- Carries one side of a wheelchair's backrest and ends in a push handle.
- Datum: foot of a vertical upright on the frame, bore 22.4 mm, 165 mm high. M6 cross bolts pass through it 103 and 121 mm up.
- The backrest line leans back 18 degrees and crosses the upright's axis 195 mm up. From that crossing, the back sling's 4.2 mm tapping screws enter from behind at 45, 135, 245 and 330 mm.
- A mast clamp's M6 bolt crosses the same line sideways at 205 mm.
- The handle takes a rubber grip for 22 mm tube, 100 mm long. Its end may lie up to 380 mm behind the upright and 600 mm up.
- Load: 72 N forward on each grip, pushing a loaded chair up a 1 in 12 ramp.
- Both sides of the chair use the same piece: 2 a year.

Upright bore and grip both ask for 22 mm outside. I bend one 6061 tube with a 2 mm wall and bolt it in. It is bent over a mandrel in temper T4 and only then aged to T6: the 55 mm radius stretches its outside by 11 / 55 = 20%, and T6 tears at about 10%. Without a weld it keeps its full temper.

The worst section is at the upright's mouth. The grip is about 380 mm higher, so 72 N gives 27 N m, and 27,000 / 577 mm³ = 47 MPa.

Two bends of 55 mm radius do the shaping: 18 degrees for the lean, then 84 degrees into a handle that droops 12 degrees. The upper bend starts about 355 mm along the leaning run, so the last sling screw at 330 mm still enters straight tube. The foot reaches down to 20 mm above the datum, so both cross bolts pass well inside it.

Bolt holes are 6.6 mm through both walls. The sling's pilots are 3.3 mm and pierce the rear wall only. All are drilled in a jig after bending, which keeps them in line with the lean.

The model, in CadQuery:

```python
"""Back tube. X points to the rear and Y up; the foot of the upright, the brief's datum, lies at (-40, 315)."""

from math import cos, radians, sin, tan
import cadquery as cq


def sind(a): return sin(radians(a))


def cosd(a): return cos(radians(a))


def polar(r, a, centre=(0, 0)): return (centre[0] + r * cosd(a), centre[1] + r * sind(a))


TUBE, WALL = 22, 2
CLEAR = {3: 3.4, 4: 4.5, 5: 5.5, 6: 6.6, 8: 9, 12: 12.5}
PILOT = {2.9: 2.3, 4.2: 3.3}
REAR_Y = -40
BACK_BOLTS = (418, 436)
BACK_KNEE, BACK_LEAN, BACK_RUN, BACK_BEND, HANDLE_RUN, HANDLE_DROOP = (REAR_Y, 510), 18, 405, 55, 220, 12
BACK_TOP = polar(BACK_RUN, 90 - BACK_LEAN, BACK_KNEE)
BACK_FOOT = (REAR_Y, 335)
BACK_SCREWS = (45, 135, 245, 330)
MAST_CLAMP_S = 205

# Distance from each corner to the ends of its bend
knee_setback = BACK_BEND * tan(radians(BACK_LEAN / 2))
top_setback = BACK_BEND * tan(radians((90 - BACK_LEAN + HANDLE_DROOP) / 2))

path = (
    cq.Workplane("XY")
    .moveTo(*BACK_FOOT)
    .lineTo(REAR_Y, BACK_KNEE[1] - knee_setback)
    .tangentArcPoint(polar(knee_setback, 90 - BACK_LEAN, BACK_KNEE), relative=False)
    .lineTo(*polar(BACK_RUN - top_setback, 90 - BACK_LEAN, BACK_KNEE))
    .tangentArcPoint(polar(top_setback, -HANDLE_DROOP, BACK_TOP), relative=False)
    .lineTo(*polar(HANDLE_RUN, -HANDLE_DROOP, BACK_TOP))
)

tube = (
    cq.Workplane("XZ", origin=(*BACK_FOOT, 0))
    .circle(TUBE / 2)
    .circle(TUBE / 2 - WALL)
    .sweep(path)
)

bolts = (
    cq.Workplane("XY")
    .pushPoints([(REAR_Y, z) for z in BACK_BOLTS] + [polar(MAST_CLAMP_S, 90 - BACK_LEAN, BACK_KNEE)])
    .circle(CLEAR[6] / 2)
    .extrude(TUBE, both=True)
)

rear = cq.Plane(
    origin=(*BACK_KNEE, 0),
    xDir=(sind(BACK_LEAN), cosd(BACK_LEAN), 0),
    normal=(cosd(BACK_LEAN), -sind(BACK_LEAN), 0),
)
screws = (
    cq.Workplane(rear)
    .pushPoints([(s, 0) for s in BACK_SCREWS])
    .circle(PILOT[4.2] / 2)
    .extrude(TUBE)
)

result = tube.cut(bolts).cut(screws)
```
